Design the adapter that carries an 80 mm chuck on a spindle and comes off with it from the front. The spindle's end face is zero. Its head is 28.98 mm across, with a central M8 thread 14 deep and a 4 mm pin, 4 proud, at 10.5 radius.

The chuck's back face lies 7.5 ahead. It has a 55 mm register 3.5 deep, a 16 mm through bore, and three holes on a 66 mm circle, one at 90° to the pin; each is 6.6 clear for 4 mm, then M6. Fixed supports come to about 3.5 mm behind zero, and nothing can reach the back once mounted. The joint turns with 1.8 N m and takes 40 N m across the axis when the chuck is tightened. Yearly need: 1,000.

With no access from behind, the chuck is bolted on at the bench and one M8 through its bore holds the pair to the spindle. At 20 N m that screw pulls about 20 / (0.2 × 0.008) = 12.5 kN. Its 13 mm head presses on 69 mm² round the 9 mm hole: 181 MPa, within 6061-T6's yield.

Aluminium keeps this overhung disc light. It is turned, then drilled from the back. The recess and rim come first; the spigot and face are then turned on that rim, so both registers share an axis. The recess is 29 mm across and 2.5 deep, the spigot 54.97 mm and 3 high.

The three M6 heads sink 6.5 mm into the 10 mm disc, below its back, so they pass the supports. That leaves 3.5 mm under each head; with the chuck's 4 mm of clear hole, the screws stretch over 7.5 mm and hold their preload better.

The part in CadQuery (millimetres):

```python
"""Flange; z = 0 at the disc's back, 2.5 behind the spindle's end face, and z runs toward the chuck."""

import math
import cadquery as cq


def sin(angle):
    return math.sin(math.radians(angle))


def cos(angle):
    return math.cos(math.radians(angle))


def tan(angle):
    return math.tan(math.radians(angle))


def polar(radius, angle):
    return radius * cos(angle), radius * sin(angle)


edge = 0.5  # chamfer on machined edges
CLEAR = {3: 3.4, 4: 4.5, 5: 5.5, 6: 6.6, 8: 9}
SINK = {3: 6.5, 4: 8, 5: 10, 6: 11}
lip_d = 30
flange_thick = 10
spigot_height = 3
bolt_sink = 6.5
head_d = lip_d - 1
head_pilot = 2.5
drive_pin_at = (0, 10.5)
drive_hole = (4.1, 4.5)
chuck_d = 80
recess_d = 55
bolt_circle = 66
jaw_angles = (0, 120, 240)
spigot_r, spigot_top = recess_d / 2 - 0.015, flange_thick + spigot_height
flange_section = [(0, spigot_top), (spigot_r - edge, spigot_top), (spigot_r, spigot_top - edge), (spigot_r, flange_thick),
                  (chuck_d / 2 - edge, flange_thick), (chuck_d / 2, flange_thick - edge), (chuck_d / 2, edge), (chuck_d / 2 - edge, 0)]
flange_recess = [(head_d / 2 + 0.3, 0), (head_d / 2, 0.3), (head_d / 2, head_pilot), (0, head_pilot)]


def turned(points):
    """A turned piece, its half section revolved about z."""
    return cq.Workplane("XZ").polyline(points).close().revolve(360, (0, 0, 0), (0, 1, 0))


def drilled(d, depth):
    """A blind hole from z = 0 down, with the drill's point."""
    r = d / 2
    return turned([(0, 0), (r, 0), (r, -depth), (0, -depth - r / tan(70))])


drive_pin_hole = (
    drilled(*drive_hole)
    .rotate((0, 0, 0), (1, 0, 0), 180)
    .translate((*drive_pin_at, head_pilot))
)

result = (
    turned(flange_section + flange_recess)
    .faces(">Z").workplane(origin=(0, 0, 0))
    .hole(CLEAR[8])
    .cut(drive_pin_hole)
    .faces("<Z").workplane(origin=(0, 0, 0))
    .pushPoints([polar(bolt_circle / 2, a) for a in jaw_angles])
    .cboreHole(CLEAR[6], SINK[6], bolt_sink)
)
```
